- Needed: 10,000 a year, for a pipette handle's front, with screen and thumb controls. Wiped with ethanol or bleach.
- Datum: joystick axis on the console face; x across, u up, w outward. The grip leans 45°; its axis ends at u −76.4, w −85.6.
- Rear half: console seam at w −8.5; 2.2 mm screws, through a board at x/u ±9.5/85.5, in 4.6 mm sockets at ±12.3/−15.5, ±9.3/−63.
- Display front at w −3.1, lit area 29.6×41 mm about u 59. Window 36×54 mm, seated at w −1.95.
- Keys, 16×14 mm, on switches at ±10/23.5.
- Joystick: dome of 14.4 mm radius, pivot at w −12.2, 14 mm cap from w 0.3; rocks 15°.
- Ejector button: 19 mm wide, u −15 to −28, w −4.6; slides 10 mm down the grip.
- Chassis plates, tops 2.5 and 43.5 mm above the foot, push up 40 N.
- Ejector collar: top 0.6 mm under the foot, reaches 20.5 mm forward of the grip's axis; slides 10 mm down.
- Name strip 65×5.6 mm on the grip; micro-USB at the top.

Nearly every opening faces outward from the console, so a two-plate mould that opens square to it forms them all. Inside the grip, the ejector button's running room cuts into the front wall. Ended square to the grip, 62 mm above the foot, it would leave a step up to 0.8 mm deep, which traps the core. So its lower end lies along w, at 45° to the grip's axis, with 0.6° of draft, and the core draws free. The material is PC-ABS, for the wiping. The general wall is 2 mm.

The console panel is 3.1 mm thick, so the display can lie flat against it. The window's recess leaves 1.15 mm of that as a bonding ledge.

Round the joystick the face sinks 3.8 mm. At 15° the cap's lower edge drops to w −1.9, so on a flat face it would strike. The hole is a sphere about the pivot, 0.35 mm clear of the dome.

Pressing the ejector button would open the handle behind it. A 1.2 mm wall there reaches down to w −11.7, where the button's top ends: 4.6 + 10 × cos 45°.

Four notched ribs hold the chassis down, at 40/4 = 10 N each. In the grip, four spigots of 4.4 mm enter the rear sockets and carry the screws, and a lip laps the seam.

CAD program (CadQuery, mm):

```python
"""Front shell."""

import math
import cadquery as cq


def span(middle, width):
    return middle - width / 2, middle + width / 2


GRIP_Z = 158
LEAN = 45
GRIP_IN_FACE = cq.Location((0, 0, 0), (1, 0, 0), -LEAN) * cq.Location((0, 6.5, GRIP_Z - 272.5))
SIDES = (-1, 1)
EJECT = 10
HANDLE = [(-103, 10.5, -123, -110, -80.5, 0.57, 0.55), (-76, 12.5, -100.5, -83.5, -50.5, 0.58, 0.55), (-47, 14.6, -76.5, -55.5, -18.7, 0.6, 0.57),
          (-39, 15.1, -69.5, -47.5, -10.5, 0.62, 0.57), (-28, 15.6, -59, -36, -6.5, 0.7, 0.57), (-14, 16.1, -44, -21.5, -2.5, 0.88, 0.57),
          (0, 19.6, -29.5, -12, -0.3, 1, 0.7), (13, 22.9, -26.5, -8.5, 0, 1, 0.92), (30, 23.2, -26, -8.5, 0, 1, 0.92),
          (60, 23.2, -26, -8.5, 0, 1, 0.92), (81, 23.2, -26, -8.5, 0, 1, 0.92)]
TOP_U, TOP_END = 93.5, [(0.5, 0.99, 0.99), (0.76, 0.9, 0.92), (0.92, 0.62, 0.7), (1, 0.2, 0.22)]  # shares of length, width and height
WALL, CEILING = 2, -3.1
SEAM_LIP = 1
LIP_INSET = (0.9, 1.7)
TONGUE_W, TONGUE_H = 12, 5
WINDOW_HALF, WINDOW_U, WINDOW_SAG, WINDOW_W = 18, (30.5, 82.5), 2.4, -1.95
SCREEN = (29.6, 41)
SCREEN_U = 59
DISH_FLOOR_R, DISH_W, DISH_TAPER = 13.5, -3.8, 15
KEY_EDGES = [(2, 22.3), (10, 19.8), (17.3, 14)], [(18.3, 24), (10.3, 27.2), (2, 28.5)]
BUTTON_HALF, BUTTON_Y, BUTTON_SAG, BUTTON_W, OPENING_U = 9.7, (-14.7, -23.4), 1, -4.6, (-16.5, -28, -40.8)
BUTTON_GAP, BUTTON_BACK_R = 0.3, 33.5
SHROUD_W = BUTTON_W - EJECT * math.cos(math.radians(LEAN))
STRIP_L = 65
STRIP_W = 5.6
STRIP = cq.Location((0, -23.85, 33), (1, 0, 0), 92.8)
PILOT_D = 1.75
BOSS_D = 4.6
SHELL_SCREWS = [(9.5, 85.5, -9.5, -10.5), (12.3, -15.5, -27, -27), (9.3, -63, -74, -74)]  # x, place, ends of the front and the rear boss
MAIN_W = -9.5
PIVOT_W = -12.2
DOME_R = 14.4
PLATE_T, DECK_Z, FOOT_PLAN, DECK_PLAN, LEDGE_X = 2.5, 41, (9.7, 20.3, 9.3), (11.4, 22, 11.3), 4.5
RIB_T = 1.4
SKIN_STEPS = 12  # sections along each stretch of the handle


def block(x, y, z):
    return cq.Workplane(origin=(x[0], y[0], z[0])).box(x[1] - x[0], y[1] - y[0], z[1] - z[0], centered=False)


def prism(wire, z, height):
    """A flat outline, raised to z and extruded."""
    return cq.Solid.extrudeLinear(wire, [], cq.Vector(0, 0, height)).moved(cq.Location((0, 0, z)))


def post(x, y, d, tip, root, draft=0.6):
    """A round boss or hole along z, d across at its tip and wider toward its root."""
    place, way, length = cq.Vector(x, y, tip), cq.Vector(0, 0, math.copysign(1, root - tip)), abs(root - tip)
    if not draft:
        return cq.Solid.makeCylinder(d / 2, length, place, way)
    return cq.Solid.makeCone(d / 2, d / 2 + length * math.tan(math.radians(draft)), length, place, way)


def rib(x, y, tip, root, draft=0.6):
    """A rib or pocket along z, x by y at its tip and wider toward its root."""
    grow = abs(root - tip) * math.tan(math.radians(draft))
    return cq.Solid.makeLoft([
        cq.Wire.makePolygon([cq.Vector(x[0] - g, y[0] - g, z), cq.Vector(x[1] + g, y[0] - g, z),
                             cq.Vector(x[1] + g, y[1] + g, z), cq.Vector(x[0] - g, y[1] + g, z)], close=True)
        for z, g in ((tip, 0), (root, grow))], True)


def quarter(half, base, tip, full, lean=0):
    """Control points of a curve from (half, base) to (0, tip); full: 0.55 is an ellipse, 1 nearly square."""
    rise = full * (tip - base)
    waist = half - math.copysign(lean * rise, half)
    return [(half, base), (waist, base + rise), (full * waist, tip), (0, tip)]


def arch(half, *shape):
    return [cq.Edge.makeBezier([cq.Vector(x, y, 0) for x, y in quarter(s * half, *shape)]) for s in SIDES]


def egg(half, front, back, full=0.55):
    return cq.Wire.assembleEdges(arch(half, 0, -front, full) + arch(half, 0, back, 0.55))


def handle_spans(inset=0):
    """The rows in threes: each three steer one stretch of a fair curve."""
    rows = []
    for before, (u, half, back, seam, face, *full), after in zip([HANDLE[0], *HANDLE], HANDLE, [*HANDLE[1:], HANDLE[-1]]):
        side, under, over = (inset * math.hypot(1, (after[i] - before[i]) / (after[0] - before[0])) for i in (1, 2, 4))
        rows.append((u, half - side, back + under, seam, face - over, *full))
    u, half, back, seam, face, *full = rows[-1]
    rows += [(u + a * (TOP_U - inset - u), b * half, seam + c * (back - seam), seam, seam + c * (face - seam), *full) for a, b, c in TOP_END]
    joints = [rows[0], *([(p + q) / 2 for p, q in zip(a, b)] for a, b in zip(rows[1:-2], rows[2:-1])), rows[-1]]
    return list(zip(joints, rows[1:-1], joints[1:]))


def half_skin(rows):
    """The face on the +x side that three rows of control points steer."""
    sections = []
    for k in range(SKIN_STEPS + 1):
        t = k / SKIN_STEPS
        points = [a * (1 - t) ** 2 + b * (2 * t * (1 - t)) + c * t ** 2 for a, b, c in zip(*rows)]
        far = cq.Vector(-50, points[0].y, points[0].z)
        sections.append(cq.Wire.assembleEdges([
            cq.Edge.makeLine(far, points[0]),
            cq.Edge.makeBezier(points),
            cq.Edge.makeLine(points[-1], far),
        ]))
    return cq.Workplane(obj=cq.Solid.makeLoft(sections)).faces(">X").val()


def closed_solid(faces):
    return cq.Solid.makeSolid(cq.Shell.makeShell(faces))


def handle_body(inset=0):
    """The handle before its seam; with an inset, the room inside, which reaches past the seam."""
    def section(row, s):
        u, half, _, seam, face, full, _ = row
        return [cq.Vector(x, u, w) for x, w in quarter(s * half, seam - inset / 3, face, full, 0.035)]

    spans = handle_spans(inset)
    faces = []
    for rows in spans:
        skin = half_skin([section(row, 1) for row in rows])
        rim = next(e for e in skin.Edges() if e.Center().x > 0.1 and e.BoundingBox().ylen > 0.1)
        faces += [skin, skin.mirror("YZ"), cq.Face.makeRuledSurface(rim, rim.mirror("YZ"))]
    for row in (spans[0][0], spans[-1][-1]):
        left, right = (section(row, s) for s in SIDES)
        faces.append(cq.Face.makeFromWires(cq.Wire.assembleEdges([
            cq.Edge.makeBezier(left),
            cq.Edge.makeBezier(right[::-1]),
            cq.Edge.makeLine(right[0], left[0]),
        ])))
    return closed_solid(faces)


def seam_band(inset, under, over):
    """A slab that follows the handle's seam, inside its outline."""
    def corners(row):
        u, half, _, seam = row[:4]
        return [cq.Vector(-half, u, seam - under), cq.Vector(half, u, seam - under),
                cq.Vector(half, u, seam + over), cq.Vector(-half, u, seam + over)]

    spans = handle_spans(inset)
    faces = [cq.Face.makeFromWires(cq.Wire.makePolygon(corners(row), close=True)) for row in (spans[0][0], spans[-1][-1])]
    for rows in spans:
        rails = [cq.Edge.makeBezier(list(points)) for points in zip(*(corners(row) for row in rows))]
        faces += [cq.Face.makeRuledSurface(rails[k - 1], rails[k]) for k in range(4)]
    return closed_solid(faces)


def below_foot(tongue):
    """All that lies under the grip's lower edge."""
    points = [(-80, 0), (-80, -150), (80, -150), (80, 0)]
    if tongue:
        points += [(TONGUE_W / 2, 0), (0, -TONGUE_H - 1.4), (-TONGUE_W / 2, 0)]
    cut = cq.Workplane("XZ", origin=(0, 200, 0)).polyline(points).close().extrude(400)
    if tongue:
        cut = cut.edges(cq.selectors.BoxSelector((-7, -1, -10), (7, 1, 1))).fillet(3)
    return cut.val().moved(GRIP_IN_FACE)


def window_outline(grow):
    (low, high), half = WINDOW_U, WINDOW_HALF
    wire = (
        cq.Workplane()
        .moveTo(-half, low)
        .threePointArc((0, low + WINDOW_SAG), (half, low))
        .lineTo(half, high)
        .threePointArc((0, high + WINDOW_SAG), (-half, high))
        .close()
        .val()
    )
    face = cq.Face.makeFromWires(wire)
    face = face.fillet2D(2.5, [v for v in face.Vertices() if v.Y > high - 0.1])
    face = face.fillet2D(0.8, [v for v in face.Vertices() if v.Y < low + 0.1])
    return face.outerWire().offset2D(grow)[0]


def key_outline(grow):
    lower, upper = KEY_EDGES
    wire = (
        cq.Workplane()
        .moveTo(*lower[0])
        .threePointArc(*lower[1:])
        .lineTo(*upper[0])
        .threePointArc(*upper[1:])
        .close()
        .val()
    )
    face = cq.Face.makeFromWires(wire)
    face = face.fillet2D(1.5, face.Vertices())
    return face.outerWire().offset2D(grow)[0]


def dish(under=0):
    """The hollow round the joystick, whose flanks run out at the corners of the ejector button; or the wall under it."""
    sin, cos = math.sin(math.radians(DISH_TAPER)), math.cos(math.radians(DISH_TAPER))

    def outline(r, w):
        x, y = r * cos, -r * sin
        end_x, end_y = x - 15 * sin, y - 15 * cos
        return (
            cq.Workplane(origin=(0, 0, w))
            .moveTo(x, y)
            .threePointArc((0, r), (-x, y))
            .lineTo(-end_x, end_y)
            .lineTo(end_x, end_y)
            .close()
            .val()
        )

    return cq.Solid.makeLoft([outline(DISH_FLOOR_R + under / 2 + rise, DISH_W - under + rise) for rise in (0, 7)], True)


def dome_room():
    return cq.Workplane(origin=(0, 0, PIVOT_W)).sphere(DOME_R + 0.35)


def button_opening():
    (top, waist, low), half = OPENING_U, BUTTON_HALF + 0.25
    shoulder = top + 2 * BUTTON_SAG
    outline = cq.Wire.assembleEdges([
        *arch(half, waist, low, 0.6),
        *(cq.Edge.makeLine(cq.Vector(s * half, waist, 0), cq.Vector(s * half, shoulder, 0)) for s in SIDES),
        cq.Edge.makeThreePointArc(cq.Vector(-half, shoulder, 0), cq.Vector(0, top, 0), cq.Vector(half, shoulder, 0)),
    ])
    return cq.Workplane(obj=prism(outline, -22, 24)).cut(behind_button(BUTTON_GAP))


def behind_button(gap):
    return post(0, BUTTON_Y[0] + BUTTON_BACK_R, 2 * (BUTTON_BACK_R - gap), 60, 110, 0).moved(GRIP_IN_FACE)


def shroud():
    """The wall behind the ejector button, which keeps the handle shut when the button is down"""
    wall = rib(span(0, 2 * BUTTON_HALF + 3), (OPENING_U[1] + 4, -12), SHROUD_W, BUTTON_W)
    return cq.Workplane(obj=wall).cut(behind_button(BUTTON_GAP + 1.2))


def button_way():
    """The button's running room, whose lower end lies along w, so that the core draws free."""
    way = prism(button_outline(-BUTTON_GAP), 50, 34).moved(GRIP_IN_FACE)
    return cq.Workplane(obj=way).intersect(rib((-12, 12), (-48, -20), -5, -45))


def ledges():
    """Ribs whose notches take the chassis's plates from above"""
    ribs = cq.Workplane()
    for (half, front, back), z in ((FOOT_PLAN, 0), (DECK_PLAN, DECK_Z)):
        z += PLATE_T
        _, u, w = (GRIP_IN_FACE * cq.Location((0, 1.8 - front, z))).toTuple()[0]
        pair = [rib(span(s * LEDGE_X, RIB_T), span(u, 7), w - 2.5, w + 12) for s in SIDES]
        plate = prism(egg(half + 0.05, front + 0.05, back + 0.05), z, -12).moved(GRIP_IN_FACE)
        ribs = ribs.union(cq.Compound.makeCompound(pair)).cut(plate)
    return ribs.cut(below_foot(False))  # clear of the ejector collar


def usb_notch():  # micro USB
    return rib(span(0, 10.6), (TOP_U - 4, TOP_U + 2), MAIN_W + 1 + 2.2, MAIN_W + 1 - 2, 2)


def button_outline(inset):
    (back, front), half = BUTTON_Y, BUTTON_HALF - 0.1 - inset
    corner = back + 1.4 * BUTTON_SAG - inset
    return cq.Wire.assembleEdges([
        *arch(half, corner, front + inset, 0.63),
        cq.Edge.makeThreePointArc(cq.Vector(-half, corner, 0), cq.Vector(0, back - inset, 0), cq.Vector(half, corner, 0)),
    ])


bosses = cq.Compound.makeCompound([post(s * x, u, BOSS_D - 0.2, end, 2) for x, u, end, _ in SHELL_SCREWS for s in SIDES])
spigots = cq.Compound.makeCompound([post(s * x, u, BOSS_D - 0.2, end, end + 5.5) for x, u, end, _ in SHELL_SCREWS for s in SIDES])
pilots = cq.Compound.makeCompound([post(s * x, u, PILOT_D - 0.07, end + 7, end - 1) for x, u, end, _ in SHELL_SCREWS for s in SIDES])

room = (
    cq.Workplane(obj=handle_body(WALL))
    .cut(block((-30, 30), (12, 100), (CEILING, 5)))
    .cut(dish(1.6))
    .cut(shroud())
    .cut(ledges())
    .cut(bosses)
)

lip = cq.Workplane(obj=seam_band(LIP_INSET[0], SEAM_LIP, 0.5)).cut(seam_band(LIP_INSET[1], 2, 1))

key = prism(key_outline(0.25), -5, 6)
screen = (
    cq.Workplane(origin=(0, SCREEN_U, -5))
    .rect(SCREEN[0] + 2, SCREEN[1] + 2)
    .extrude(6)
    .edges("|Z")
    .fillet(1)
)
strip_outline = cq.Workplane().center(0, -0.5).slot2D(STRIP_L + 1.4, STRIP_W + 0.4, 90).val().moved(GRIP_IN_FACE * STRIP)
strip = cq.Solid.extrudeLinear(strip_outline, [], cq.Vector(0, 0, 3))

shell = (
    cq.Workplane(obj=handle_body())
    .cut(room)
    .union(spigots)
    .union(lip)
    .cut(pilots)
    .cut(dish())
    .cut(dome_room())
    .cut(button_opening())
    .cut(button_way())
    .cut(below_foot(True))
    .cut(prism(window_outline(0.15), WINDOW_W, 3))
    .cut(key)
    .cut(key.mirror("YZ"))
    .cut(screen)
    .cut(strip)
    .cut(usb_notch())
)

result = shell
```
